A linear stage needs a lid over its carriage and rails. Take the middle of the lid's underside as datum, x across and y along. It rests only on two end plates, 140 mm wide, which reach from y ±174 to ±192 and have M3 threads at x ±50, y ±188.5. Between them the carriage runs 1 mm below the lid, and a table runs with its underside 4 mm above the datum. At its stop the yoke on the table's end reaches y 180; only if a crash squeezes the bumpers does it pass over the lid's screws, and it has pockets 1.5 mm deep there for their heads. The carriage's two uprights join it to the table, with inner faces at x ±70.5, and sealing belts run just below the lid with their outer faces at x ±67.5. For greasing, the lid must slide out lengthwise between the uprights. A finger pressing with 10 N in the middle must not make it touch the carriage. 200 a year.

The lid is a strip held only at its ends, so bending sets its thickness. In 3.04 mm sheet, 136 mm wide and 377 mm between screws, 10 N in the middle gives FL³/48EI = 0.5 mm, half the gap below. Sheet of 2 mm would give 1.8 mm and touch. The top face lies 0.96 mm under the table, so thicker sheet would use up that gap.

A flat outline suits laser cutting from 5052-H32. The edges are then milled and broken, and the four 3.4 mm holes drilled. They take M3 button heads, which are 1.65 mm high and clear the yoke's pockets by 0.8 mm; cap heads of 3 mm would strike. The ends are 140 mm wide, to match the end plates. Between them the sides step in to 136 mm, which still covers the belts and leaves 2.5 mm to each upright. The wide ends pass the uprights with 0.5 mm a side when the lid slides out. Flatness needs checking, because it comes out of the same gaps.

The model, in CadQuery:

```python
"""Cover."""

import cadquery as cq

BASE_L = 348
SHOULDER_X = 70
END_T = 18
LENGTH = BASE_L + 2 * END_T
COVER_W = 136
COVER_T = 3.04
COVER_R = 2.5  # inside corners of the side notches
COVER_SCREW_X, COVER_SCREW_Y = 50, 188.5

# the carriage's uprights run here
notches = (
    cq.Workplane("XY")
    .rarray(COVER_W + END_T, 1, 2, 1)
    .rect(END_T, BASE_L)
    .extrude(COVER_T)
    .edges("|Z")
    .fillet(COVER_R)
)

cover = (
    cq.Workplane("XY")
    .rect(2 * SHOULDER_X, LENGTH)
    .extrude(COVER_T)
    .cut(notches)
    .faces(">Z")
    .workplane(origin=(0, 0, COVER_T))
    .rect(2 * COVER_SCREW_X, 2 * COVER_SCREW_Y, forConstruction=True)
    .vertices()
    .hole(3.4)
)

result = cover
```
